A 3 kg servo motor stands shaft-down in a robot's arm and drives a toothed belt; this part carries it and lets the belt be tightened to a measured pull, with the motor shifting at least 3 mm each way along the belt. Measured from the motor axis, the motor has an 80 mm square frame, a 70 × 3 mm pilot and four M6 screws on a 90 mm circle at its corners, and the arm offers two level shelves that begin 59 mm to each side, with M6 threads 67 mm to the side and 24 mm before and behind. The belt's working pull peaks at 375 N, walls stand 88 mm to each side, other parts begin 62 mm toward the driven pulley and 52 mm away from it, and 300 are built a year.

The part bridges two shelves and slides on them, so a flat plate does the job. I laser-cut it from 6 mm S235. That thickness gives six turns of M6, so the motor's screws go straight into the plate and need no nuts underneath.

The plate is 88 × 156 mm, which fits the room and reaches well over both shelves. A 70.3 mm hole centres the motor's pilot and lets the shaft through.

Four slots, 6.6 mm wide and 14.6 mm long, lie along the belt and give 4 mm of travel either way. Washers bridge them.

Two 6 mm holes near the edge away from the driven pulley, 49 mm to each side of the axis, lie clear of the motor's frame. A spring balance hooked into them pulls the plate back to the wanted tension while the slot screws are tightened.

CAD program (CadQuery, mm):

```python
"""Lift motor plate."""

import cadquery as cq

CLEAR = {3: 3.4, 4: 4.5, 5: 5.5, 6: 6.6, 8: 9, 10: 11, 12: 14}  # clearance holes, to ISO 273 medium up to M10

pilot, circle, screw = 70, 90, 6  # 750 W
PLATE_T, PLATE_W, PLATE_SCREW_Y, PLATE_SLOT, PLATE_HOOK = 6, 156, 67, 8, 6
PLATE_L, PLATE_SLOT_X = 88, 24  # length, and x of the slots


def motor_plate_blank():
    """Its slots let the motor slide; a spring balance, hooked in the two round holes, sets the belt's tension."""
    hook_x = PLATE_L / 2 - 1.5 * PLATE_HOOK
    hook_y = PLATE_SCREW_Y - 3 * PLATE_HOOK
    return (
        cq.Workplane("XY")
        .box(PLATE_L, PLATE_W, PLATE_T, centered=(True, True, False))
        .edges("|Z")
        .fillet(5)
        .faces(">Z")
        .workplane(origin=(0, 0, 0))
        .hole(pilot + 0.3)
        .rarray(2 * PLATE_SLOT_X, 2 * PLATE_SCREW_Y, 2, 2)
        .slot2D(PLATE_SLOT + CLEAR[6], CLEAR[6])
        .cutThruAll()
        .pushPoints([(hook_x, hook_y), (hook_x, -hook_y)])
        .hole(PLATE_HOOK)
    )


# Motor screws
plate = (
    motor_plate_blank()
    .faces(">Z")
    .workplane(origin=(0, 0, 0))
    .polarArray(circle / 2, 45, 360, 4)
    .hole(screw)
)

result = plate
```
